- Lets air reach a lithium cell in a toy, while keeping out fingers and any twig over 1 mm thick.
- Datum: the back face, z 0, level with the inside of an ABS battery door; the cell lies flat against that plane, so nothing may stand above it. The cell is a soft pouch, with a foam pad and 1.3 mm of room to swell behind it.
- Seat in the door: a ledge, 0.9 mm wide and 0.95 mm below the datum, round an oval hole of 13 x 10.2 mm that goes on through the door. The door is hollow round the ledge, but for a rib beside one long side, which is cut back to an oval of 14.6 x 11.8 mm.
- Fitted from the inside; must stay put when poked from outside.
- Two in each toy, 200,000 a year.

Slots of 0.55 mm stop a 1 mm twig with room to spare. Eight of them at 1.5 mm pitch leave about 33 mm² open, a third of the hole, and bars 0.95 mm wide between them.

The insert is a stepped oval. Its rim, 14.4 x 11.6 mm, lies on the ledge, 0.1 mm clear of the rib. The rim is 0.8 mm thick, 0.15 mm less than the ledge is deep. A rim of the full 0.95 mm would leave nothing for glue or moulding tolerance: 0.05 mm on each part and a 0.05 mm film of glue would put the back 0.15 mm above the plane, against the cell. At 0.8 mm, the same three bring the back just level with the plane; with both parts true to size, it lies 0.1 mm below. The nose, 12.8 x 10 mm, centres it in the hole and brings the bars to 1.3 mm deep. It is glued in. A poke from outside pushes the rim off its ledge toward the cell, and the glue alone must hold it: the cell gives way on its foam pad, and a lithium pouch is no stop to lean on. The rim has 27 mm² on the ledge, so a hard poke of 50 N pulls on the glue at about 1.9 MPa. A sound solvent joint in ABS bears that, if it runs all the way round.

ABS is the natural choice, since it bonds well to an ABS door. It's injection moulded, with the slots running straight through, so plain blades in the mould form them.

The model, in FreeCAD:

```python
"""Vent grille. The slatted insert of a vent, which keeps twigs and fingers off the cell; its back lies at z = 0."""

import FreeCAD as App
import Part
from FreeCAD import Vector

VENT_SIZE = (13, 10.2)
SLOTS, SLOT_PITCH, SLOT_W, SLOT_SKEW = 8, 1.5, 0.55, 8  # the grille in each vent
GRILLE_T, GRILLE_RIM, GRILLE_RIM_T, GRILLE_PLAY = 1.3, 0.7, 0.8, 0.1  # the rim leaves 0.15 of its seat's depth for glue and tolerance


def oval(grow, thick):
    """The outline of a vent, grown by that much, as a plate of that thickness below z = 0."""
    outline = Part.Ellipse(Vector(0, 0, 0), VENT_SIZE[0] / 2 + grow, VENT_SIZE[1] / 2 + grow)
    return Part.Face(Part.Wire(outline.toShape())).extrude(Vector(0, 0, -thick))


part = oval(GRILLE_RIM, GRILLE_RIM_T).fuse(oval(-GRILLE_PLAY, GRILLE_T)).removeSplitter()

slots = []
for i in range(SLOTS):
    x = (i - (SLOTS - 1) / 2) * SLOT_PITCH
    slot = Part.makeBox(SLOT_W, 2 * VENT_SIZE[1], GRILLE_T, Vector(x - SLOT_W / 2, -VENT_SIZE[1], -GRILLE_T))
    slots.append(slot.rotated(Vector(0, 0, 0), Vector(0, 0, 1), SLOT_SKEW))
part = part.cut(oval(-0.4, GRILLE_T).common(Part.makeCompound(slots)))

result = part.removeSplitter()
Part.show(result)
```
